Users read a four-digit LED display through this window at arm's length, and sometimes press on it. It belongs to a gas flow controller built at 2,000 a year.

Heights are from the floor of a shallow recess in the cover. A soft panel skin, 0.6 mm thick, lies on that floor and has a 31.2 × 9.3 mm opening with 0.5 mm corners. The window must fill this opening flush and be held by the skin alone. Below the floor, on the same centre, the cover has a 35 × 12 mm opening with 1.2 mm corners. The display, 32.2 × 10 mm, has its face at −1.2 mm and can support the window when pressed, but should not touch it otherwise. Use is indoors, at 0 to 50 °C.

The skin is soft, so the window needs a broad edge to bond to it. The lens is therefore stepped: a face that fills the skin's opening and a wider rim beneath.

The face is 31.1 × 9.2 mm, 0.05 mm clear all round, and 0.6 mm high to finish flush. The rim is 33.6 × 11.7 mm and gives a bonding ledge about 1.2 mm wide on every side. It is 1 mm thick, which leaves 0.2 mm above the display. A pressing finger closes that gap and the display takes the load, which limits the pull on the bond.

In the cover's opening the rim has 0.15 mm at each side but 0.7 mm at each end. The spare length takes the stub of the moulding gate, which sits on the rim where the skin hides it.

Clear polycarbonate withstands knocks. Moulded in a polished tool, it comes out transparent without further work.

The part in CadQuery (millimetres):

```python
"""Lens. Fills the overlay's window flush; the display backs it against a finger."""

import cadquery as cq

OVERLAY_R = 0.5
OVERLAY_T = 0.6
WINDOW_L = 31.2
WINDOW_W = 9.3
LENS_LAP = 1.2
LENS_RIM_T = 1
LENS_PLAY = 0.1

rim = (
    cq.Workplane("XY")
    .rect(WINDOW_L + 2 * LENS_LAP, WINDOW_W + 2 * LENS_LAP)
    .extrude(-LENS_RIM_T)
    .edges("|Z")
    .fillet(LENS_LAP)
)
window = (
    cq.Workplane("XY")
    .rect(WINDOW_L - LENS_PLAY, WINDOW_W - LENS_PLAY)
    .extrude(OVERLAY_T)
    .edges("|Z")
    .fillet(OVERLAY_R)
)

result = rim.union(window)
```
